In a food printer's head, a heated sleeve carries the paste barrel. This part holds the sleeve and hangs under the head's spine. Origin: barrel axis, y rearward, underside at z 0; mm.
- An insulating ring round the sleeve, 41.94 outside, passes through; its 45 mm flange rests on top.
- Paste force: 200 N downward on that flange.
- The barrel is unscrewed by hand, so the sleeve must not turn. It has a hole for an M3 dog point at z 3.5, facing the front right corner at 45°.
- Spine: on top, from y 25 to 43, with M4 threads at x ±17.3, y 29. A pocket in its front, 25 wide and reaching back to y 37.5, is open below and takes the cable and its plug.
- A 6 mm cable rises at x 0, y 31 and must be clamped here. Its plug, 12 × 5, has to pass.
- The cover's inside is 45.6 wide, with its front at y −23.8 and rounded corners.
- 400 a year.

The cover allows 45 mm of width and the ring takes a 42 mm bore, so only 1.5 mm is left at each side. Thickness has to make up for that. At 7 mm, with half the force carried by the two strips at a lever of 14 mm, the stress is about 60 MPa, low for 6061-T6. The plate is milled from flat bar on both sides.

Its front corners are cut off by 5 mm to clear the cover's bends. An M3 thread runs in from the front right corner, where the wall is 7.6 mm thick, and its dog screw locks the sleeve.

At the rear a notch 22 mm wide is open to the back, so the cable comes in with its plug fitted. A half-round groove at the notch's end takes the cable, and two M3 threads beside it take a clamp. The M4 holes are countersunk from below, which leaves the underside flat. The piece is anodised.

The part in OpenSCAD (millimetres):

```openscad
// Barrel seat.

$fn = 96;
eps = 0.01;

M3 = 3;
M3_PITCH = 0.5;
M4_CLEAR = 4.5;
M4_SINK = 9;
COVER_Y = [-25, 43];
SHELF_W = 45;
SHELF_FRONT = -23;
SHELF_CHAMFER = 5;
SEAT_T = 7;
SPINE_SCREWS = [34.6, 29];
LOOM_D = 6;
LOOM_Y = 31;
LOOM_NOTCH = 22;  // the loom's plug passes through the notch
LOOM_NOTCH_R = 2;
LOOM_SCREWS = [11.5, 3];
LOOM_TAP = 6;
SEAT_BORE = 42;
SEAT_EDGE = 0.3;
SIDES = [-1, 1];

SEAT_SET_REACH = (SHELF_W / 2 - SHELF_FRONT - SHELF_CHAMFER) / sqrt(2);

// A rectangle between its edges.
module span(x0, x1, y0, y1, radius = 0) {
    offset(r = radius) offset(delta = -radius)
        translate([x0, y0]) square([x1 - x0, y1 - y0]);
}

// The solid of a tapped blind hole, to subtract: the thread, the tap drill beyond it, and its point.
module drilled(d, pitch, depth) {
    r = (d - pitch) / 2;
    end = depth + 3 * pitch;
    rotate_extrude()
        polygon([[0, eps], [d / 2, eps], [d / 2, -depth], [r, -depth], [r, -end], [0, -end - 0.6 * r]]);
}

// A through hole down from z = 0, with a 90 degree countersink at its top.
module countersunk(d, sink, depth) {
    rotate_extrude()
        polygon([
            [0, eps], [sink / 2 + eps, eps], [d / 2, -(sink - d) / 2],
            [d / 2, -depth - eps], [0, -depth - eps]
        ]);
}

module shelf_outline() {
    half = SHELF_W / 2;
    c = SHELF_CHAMFER;
    polygon([
        [-half, SHELF_FRONT + c], [c - half, SHELF_FRONT],
        [half - c, SHELF_FRONT], [half, SHELF_FRONT + c],
        [half, COVER_Y[1]], [-half, COVER_Y[1]]
    ]);
}

module loom_notch() {
    span(-LOOM_NOTCH / 2, LOOM_NOTCH / 2, LOOM_Y, COVER_Y[1] + 2 * LOOM_NOTCH_R, LOOM_NOTCH_R);
}

module seat() {
    difference() {
        linear_extrude(SEAT_T) shelf_outline();

        // barrel bore
        translate([0, 0, SEAT_T])
            countersunk(SEAT_BORE, SEAT_BORE + 2 * SEAT_EDGE, SEAT_T, $fn = 192);

        // loom passage
        translate([0, 0, -eps]) linear_extrude(SEAT_T + 2 * eps) {
            loom_notch();
            translate([0, LOOM_Y]) circle(d = LOOM_D);
        }

        for (s = SIDES) {
            // loom screws
            translate([s * LOOM_SCREWS[0] / 2, LOOM_Y, LOOM_SCREWS[1]])
                rotate([-90, 0, 0]) drilled(M3, M3_PITCH, LOOM_TAP);

            // spine screws, sunk from below
            translate([s * SPINE_SCREWS[0] / 2, SPINE_SCREWS[1], 0])
                mirror([0, 0, 1]) countersunk(M4_CLEAR, M4_SINK, SEAT_T);
        }

        // set screw, through the chamfered corner into the bore
        rotate([0, 0, -45])
            translate([SEAT_BORE / 2 - 1, 0, SEAT_T / 2])
                rotate([0, 90, 0])
                    cylinder(d = M3, h = SEAT_SET_REACH - SEAT_BORE / 2 + 1 + eps);
    }
}

seat();
```
